Four long screws hold a servo motor's aluminium case together from end to end. Design one.

Its head rests on a rim 7 mm wide, with 4 mm of height under the cap. From that face the shank runs through 3.4 mm holes and insulating tubes of 3.2 bore to an M3 thread in an aluminium collar. The thread begins at 191.5 and ends at 201. Tightening to 1 N m gives 1,600 N. The case grows more than steel does, so at 100 °C the pull reaches 3,000 N, and it must not stretch for good. Only a straight driver from the rear can reach it. The inside is dry, but parts lie in store before assembly. That makes 4,800 a year.

The hot case sets the strength. An M3 thread has 5.03 mm² of stress area, so 3,000 N is 596 MPa. Class 8.8, with a proof stress of 580 MPa, could stretch for good. Class 10.9 has 830 MPa.

The rod is therefore bolt steel 23MnB4, cold headed and thread rolled, then hardened and tempered, with zinc plating against rust. Heading suits 4,800 a year, since turning a 3 mm shank of this length from 6 mm bar would waste most of the steel.

It is 200 long under the head, which gives 8.5 of engaged thread and stops 1 short of the thread's end. The head is 6 across, within the 7 rim, and 3 high, which leaves 1 under the cap. A 2.5 hexagon socket, 1.6 deep, takes the driver from behind. The tip is chamfered by 0.3 to find its way through the tubes.

The model, in OpenSCAD:

```openscad
// Tie rod. z = 0 is the underside of the head.

$fn = 96;
eps = 0.01;

EDGE_BREAK = 0.3;
ROD_D = 3;
ROD_L = 200;
ROD_HEAD_D = 6;
ROD_HEAD_H = 3;
ROD_SOCKET = 2.5;  // across flats
ROD_SOCKET_DEPTH = 1.6;

module rod_body() {
    rotate_extrude()
        polygon([
            [0, -ROD_L],
            [ROD_D / 2 - EDGE_BREAK, -ROD_L],
            [ROD_D / 2, -ROD_L + EDGE_BREAK],
            [ROD_D / 2, 0],
            [ROD_HEAD_D / 2, 0],
            [ROD_HEAD_D / 2, ROD_HEAD_H - EDGE_BREAK],
            [ROD_HEAD_D / 2 - EDGE_BREAK, ROD_HEAD_H],
            [0, ROD_HEAD_H]
        ]);
}

module rod() {
    difference() {
        rod_body();
        translate([0, 0, ROD_HEAD_H - ROD_SOCKET_DEPTH])
            cylinder(r = ROD_SOCKET / 2 / cos(30), h = ROD_SOCKET_DEPTH + eps, $fn = 6);
    }
}

rod();
```
